A small motor in a window cleaning robot drives a plastic gear through this worm. Measure along the motor's shaft, from its mounting face.

- Motor: 2.3 mm round shaft that ends at 12 mm; its boss ends at 2 mm. It runs at up to 9,000 rpm and gives 13 mN m at most.
- Mating wheel: 27 right-hand teeth, module 0.8 square to the thread, 20 degree pressure angle, pitch radius 10.9 mm. Its middle is at 16 mm and its axis 13.9 mm from the shaft's. One turn of the motor moves it by one tooth.
- Thrust: 17 N, either way; the motor must not take it.
- Ball bearing 683 at 25 to 28 mm: bore 3 mm, inner ring 4.3 mm outside. Its seat leaves a 5.4 mm opening from 23.5 mm on.
- Greased for life.
- 100,000 a year, two in each robot.

A motor shaft, a plastic wheel and a ball bearing all meet here, so thread, bore and journal must run true to each other. Free-cutting brass is turned from bar in one chucking, and slides well on plastic.

Module 0.8 and the 13.9 mm centre distance leave a pitch diameter of 6 mm, with a single start. The lead angle is then 7.7 degrees, the outside 7.6 mm and the root 4 mm.

The thread runs from 3 to 21 mm, which leaves 1 mm to the motor's boss and 5 mm beyond the wheel's middle. The bore is 2.28 mm, a press fit on the shaft, and 10 mm deep. It leaves 0.86 mm of wall under the thread and ends before the wheel's middle, so the brass is solid where the load is.

A 4 mm neck passes the bearing seat's opening and forms a shoulder against the inner ring. The 3.005 mm journal is pressed into that ring, so the thrust goes into the bearing both ways.

The part in build123d (millimetres):

```python
"""Worm. It is pressed on the motor's shaft, and its journal into a ball bearing.

z = 0 is its end at the motor, 3 mm from the motor's mounting face, and +z points away from the motor.
"""

import math
from build123d import *

PRESSURE_ANGLE = 20
WORM_MODULE = 0.8
WORM_PITCH_D = 6
WORM_ROOT_W = 0.6
WORM_L = 18
WORM_BORE = 2.28
WORM_BORE_L = 10
WORM_NECK_D = 4
WORM_NECK_L = 4
WORM_JOURNAL_D = 3.005
BEARING = (3, 7, 3)
SHAFT_CHAMFER = 0.4
DRILL_POINT = 0.8


def tan(degrees):
    return math.tan(math.radians(degrees))


HELIX = math.degrees(math.asin(WORM_MODULE / WORM_PITCH_D))
WHEEL_MODULE = WORM_MODULE / math.cos(math.radians(HELIX))
WORM_LEAD = math.pi * WHEEL_MODULE
WORM_D = WORM_PITCH_D + 2 * WORM_MODULE
WORM_DEPTH = 2.25 * WORM_MODULE


class Post(BasePartObject):
    """A round boss, hole or core pin from z0 to z1. It is d across at z1, and wider toward z0 by the draft."""

    def __init__(self, d, z0, z1, draft=0.0, mode=Mode.ADD):
        high, plane = abs(z1 - z0), Plane((0, 0, z0), x_dir=(1, 0, 0), z_dir=(0, 0, z1 - z0))
        solid = Solid.make_cone(d / 2 + high * tan(draft), d / 2, high, plane) if draft else Solid.make_cylinder(d / 2, high, plane)
        super().__init__(solid, mode=mode)


root_r, over, shoulder = WORM_D / 2 - WORM_DEPTH, WORM_DEPTH + 0.2, WORM_L + WORM_NECK_L
with BuildPart() as turn:
    with BuildLine():
        Helix(WORM_LEAD, WORM_LEAD, root_r)
    with BuildSketch(Plane.XZ):
        near, far = WORM_ROOT_W / 2, WORM_ROOT_W / 2 + over * tan(PRESSURE_ANGLE)
        Polygon((root_r, -near), (root_r + over, -far), (root_r + over, far), (root_r, near), align=None)
    sweep(is_frenet=True)
with BuildPart() as worm:
    Post(WORM_D, 0, WORM_L)
    chamfer(worm.edges().filter_by(GeomType.CIRCLE).sort_by(Axis.Z)[0], SHAFT_CHAMFER)
    for k in range(-1, math.ceil(WORM_L / WORM_LEAD) + 1):
        add(Pos(0, 0, k * WORM_LEAD) * turn.part, mode=Mode.SUBTRACT)
    Post(WORM_NECK_D, WORM_L, shoulder)
    Post(WORM_JOURNAL_D, shoulder, shoulder + BEARING[2])
    chamfer(worm.faces().sort_by(Axis.Z)[-1].edges(), 0.3)
    Post(WORM_BORE, 0, WORM_BORE_L, mode=Mode.SUBTRACT)
    Post(0.1, WORM_BORE_L, WORM_BORE_L + DRILL_POINT, 53, Mode.SUBTRACT)

result = worm.part
```
